We clamp a glass-filled nylon propeller onto a 5 mm motor shaft, threaded M5, and need something between the hub and the lock nut so that the nut doesn't dig in. The hub's top face is 10.5 mm across with a 5.1 mm bore. The nut is 8 mm across flats and 6.2 mm high, and the shaft ends 8.4 mm above the hub. Friction at the hub has to carry 0.065 N m at peak. It all spins at 22,000 rpm outdoors, so it must run true. Propellers are changed often, by hand with a spanner. Four go on each craft: 1,600 a year.

The shaft leaves 8.4 − 6.2 = 2.2 mm for this part if the nut is to have its full thread. I make it 1.3 mm thick, and 0.9 mm of shaft still shows.

At 13 mm across it covers the whole hub face, about 65 mm², where the nut alone would press on about 30 mm². The top flat is 9.4 mm, just enough for the nut's corners. From there a cone falls to a 0.7 mm rim and takes off mass where it would matter most for balance.

Speed settles the process: turned from 6061-T6 bar, with bore and rim concentric. The 5.2 mm bore slides over the thread. Anodising protects it outdoors and against the spanner.

CAD program (build123d, mm):

```python
"""Propeller washer."""

from build123d import *

PROP_WASHER_D, PROP_WASHER_T, PROP_WASHER_RIM, PROP_WASHER_FLAT, PROP_WASHER_BORE = 13, 1.3, 0.7, 9.4, 5.2


def outline(corners):
    """A face from corners (x, y, radius)."""
    area = sum(a[0] * b[1] - b[0] * a[1] for a, b in zip(corners, corners[1:] + corners[:1]))
    with BuildSketch(mode=Mode.PRIVATE) as shape:
        Polygon(*[c[:2] for c in (corners if area > 0 else corners[::-1])], align=None)
        for x, y, radius in corners:
            if radius:
                fillet(shape.vertices().sort_by_distance((x, y, 0))[0], radius)
    return shape.sketch


def turned(profile):
    """A solid from corners (radius, z) about the z axis."""
    with BuildPart(mode=Mode.PRIVATE) as part:
        with BuildSketch(Plane.XZ):
            add(outline([(*corner, 0)[:3] for corner in profile]))
        revolve(axis=Axis.Z)
    return part.part


with BuildPart() as washer:
    add(turned([(PROP_WASHER_BORE / 2, 0), (PROP_WASHER_D / 2, 0), (PROP_WASHER_D / 2, PROP_WASHER_RIM),
                (PROP_WASHER_FLAT / 2, PROP_WASHER_T), (PROP_WASHER_BORE / 2, PROP_WASHER_T)]))

result = washer.part
```
